This plate carries the motors, boards and shells of a fast quadcopter. The datum is the body axis, in the plate's rear face.

- Four motors bear on the rear face at (±82.5, ±82.5) mm. Each has a foot 25 mm across and M3 threads on a 16 or 19 mm circle, in line with the diagonal and square to it. A shaft screw 5.6 mm across stands 0.2 mm proud of the foot.
- Three 2.3 mm wires from each motor pass round its seat to the front face.
- Boards: M3 on a 30.5 mm square.
- Posts: M3 at radius 31 mm, at 30, 150 and 270 degrees.
- A battery plug passes through: a 22 x 11 mm oval centred at (0, 26), with 1 mm cut flat off one end.
- Between the motors' arms, the plate stays inside a shell of 35.9 mm inner radius. Cooling air must pass.
- Loads: 18 N forward at each motor, and a 300 N knock at any one without lasting bend.
- Outdoor use. 200 a year.

The 300 N knock sets the section. The arms are 10 mm wide and begin to flare 74 mm from the motor, so 6 mm plate sees 300 x 74.2 / 60 = 371 MPa. 7075-T6 yields at about 480. At 5 mm the stress would be 534 MPa.

One flat piece has no joints at the arm roots, and every feature goes right through, so it is drilled and routed from one side. Each arm widens to 15.4 mm at the hub.

The motor pads have a 13.5 mm radius round the 12.5 mm foot. Four slots take both screw circles, and a 7.5 mm hole clears the shaft screw. Beside each pad a 4 mm radius leaves the wires a way round. The hub, at 35.3 mm radius, fits the shell with 0.6 mm to spare. Two cut-outs at its sides pass the air, and a 23 x 12 mm slot passes the plug with at least 0.5 mm all round.

The part in FreeCAD (millimetres):

```python
"""Main plate."""

import math
import FreeCAD as App
import Part
from FreeCAD import Vector

BODY_R = 37.5
MOTOR_SQUARE = 165
ARM_REACH = MOTOR_SQUARE / math.sqrt(2)
ARM_ANGLES = (45, 135, 225, 315)
M3_CLOSE = 3.2
PLATE_T = 6
HUB_R = 35.3
WAIST_X, WAIST_FLAT, WAIST_MOUTH, WAIST_R = 24.5, 12, 34, 8
ARM_W = 10
FLARE_FROM, FLARE_TO, FLARE_R = 42.5, 36.5, 8
FLARE = FLARE_R - math.sqrt(FLARE_R**2 - (FLARE_FROM - FLARE_TO) ** 2)
INSIDE_R, EDGE_R = 1.5, 2
PAD_R, PAD_RELIEF_D, PAD_NOTCH_R = 13.5, 7.5, 4
MOTOR_CIRCLES = (16, 19)  # the two standard M3 patterns of FPV motors
STACK_SQUARE = 30.5  # standard M3 pattern of FPV boards
POST_R = 31
POST_ANGLES = (30, 150, 270)
LEAD_Y = 26
LEAD_PITCH = 11
LEAD_SLOT_W = 12
Z = Vector(0, 0, 1)


def polar(r, angle):
    return r * math.cos(math.radians(angle)), r * math.sin(math.radians(angle))


POSTS = [polar(POST_R, a) for a in POST_ANGLES]
STACK = [polar(STACK_SQUARE / math.sqrt(2), a) for a in ARM_ANGLES]


def prism(edges):
    wire = Part.Wire([e.toShape() for e in edges])
    return Part.Face(wire).extrude(Vector(0, 0, PLATE_T))


def upright_edges(shape, chosen):
    """The edges along Z whose x and y pass the test."""
    return [e for e in shape.Edges if e.BoundBox.ZLength > PLATE_T / 2 and chosen(e.CenterOfMass.x, e.CenterOfMass.y)]


def slot(pitch, width):
    x, r = pitch / 2, width / 2
    return prism([
        Part.LineSegment(Vector(-x, -r, 0), Vector(x, -r, 0)),
        Part.Arc(Vector(x, -r, 0), Vector(x + r, 0, 0), Vector(x, r, 0)),
        Part.LineSegment(Vector(x, r, 0), Vector(-x, r, 0)),
        Part.Arc(Vector(-x, r, 0), Vector(-x - r, 0, 0), Vector(-x, -r, 0)),
    ])


def lead_slot(width):
    """An oval of this width round both battery leads."""
    return slot(LEAD_PITCH, width).translated(Vector(0, LEAD_Y, 0))


def main_plate_outline():
    half, root = ARM_W / 2, ARM_W / 2 + FLARE
    notch_x = ARM_REACH - half - PAD_NOTCH_R
    lobe = (ARM_REACH - half, math.sqrt(PAD_R**2 - half**2))
    flare_x = (FLARE_FROM + FLARE_TO) / 2
    flare_y = half + FLARE_R - math.sqrt(FLARE_R**2 - (FLARE_FROM - flare_x) ** 2)
    bend = PAD_NOTCH_R * math.sqrt(0.5)

    def arm_side(side):
        """One long side of the arm, from the hub out to the pad."""
        flare_start = Vector(FLARE_TO, side * root, 0)
        flare_end = Vector(FLARE_FROM, side * half, 0)
        notch_start = Vector(notch_x, side * half, 0)
        notch_end = Vector(ARM_REACH - half, side * (half + PAD_NOTCH_R), 0)
        return [
            Part.LineSegment(Vector(WAIST_X, side * root, 0), flare_start),
            Part.Arc(flare_start, Vector(flare_x, side * flare_y, 0), flare_end),
            Part.LineSegment(flare_end, notch_start),
            Part.Arc(notch_start, Vector(notch_x + bend, side * (half + PAD_NOTCH_R - bend), 0), notch_end),  # the motor wires' way round the pad
            Part.LineSegment(notch_end, Vector(lobe[0], side * lobe[1], 0)),
        ]

    arm = prism([
        Part.LineSegment(Vector(WAIST_X, root, 0), Vector(WAIST_X, -root, 0)),
        *arm_side(-1),
        Part.Arc(Vector(lobe[0], -lobe[1], 0), Vector(ARM_REACH + PAD_R, 0, 0), Vector(lobe[0], lobe[1], 0)),
        *reversed(arm_side(1)),
    ])
    arm = arm.makeFillet(EDGE_R, upright_edges(arm, lambda x, y: abs(abs(y) - lobe[1]) < 0.01))

    # the cooling air's way past the plate
    corners = [
        Vector(WAIST_X, -WAIST_FLAT / 2, 0),
        Vector(BODY_R + 1, -WAIST_MOUTH / 2, 0),
        Vector(BODY_R + 1, WAIST_MOUTH / 2, 0),
        Vector(WAIST_X, WAIST_FLAT / 2, 0),
    ]
    waist = Part.Face(Part.makePolygon(corners + corners[:1])).extrude(Vector(0, 0, PLATE_T))
    waist = waist.makeFillet(WAIST_R, upright_edges(waist, lambda x, y: abs(x - WAIST_X) < 0.01))

    outline = Part.makeCylinder(HUB_R, PLATE_T)
    outline = outline.cut([waist, waist.rotated(Vector(), Z, 180)])
    outline = outline.makeFillet(EDGE_R, upright_edges(outline, lambda x, y: abs(math.hypot(x, y) - HUB_R) < 0.01))

    outline = outline.multiFuse([arm.rotated(Vector(), Z, a) for a in ARM_ANGLES]).removeSplitter()
    armpits = [polar(HUB_R, a + side * math.degrees(math.asin(root / HUB_R))) for a in ARM_ANGLES for side in (1, -1)]
    return outline.makeFillet(INSIDE_R, upright_edges(outline, lambda x, y: any(math.dist((x, y), p) < 0.01 for p in armpits)))


plate = main_plate_outline()

holes = [Part.makeCylinder(M3_CLOSE / 2, PLATE_T, Vector(x, y, 0)) for x, y in STACK + POSTS]
holes.append(lead_slot(LEAD_SLOT_W))
motor_slot = slot((MOTOR_CIRCLES[1] - MOTOR_CIRCLES[0]) / 2, M3_CLOSE).translated(Vector(sum(MOTOR_CIRCLES) / 4, 0, 0))
pad_holes = [Part.makeCylinder(PAD_RELIEF_D / 2, PLATE_T)]
pad_holes += [motor_slot.rotated(Vector(), Z, a) for a in (0, 90, 180, 270)]
for angle in ARM_ANGLES:
    holes += [h.translated(Vector(ARM_REACH, 0, 0)).rotated(Vector(), Z, angle) for h in pad_holes]

result = plate.cut(holes)
Part.show(result)
```
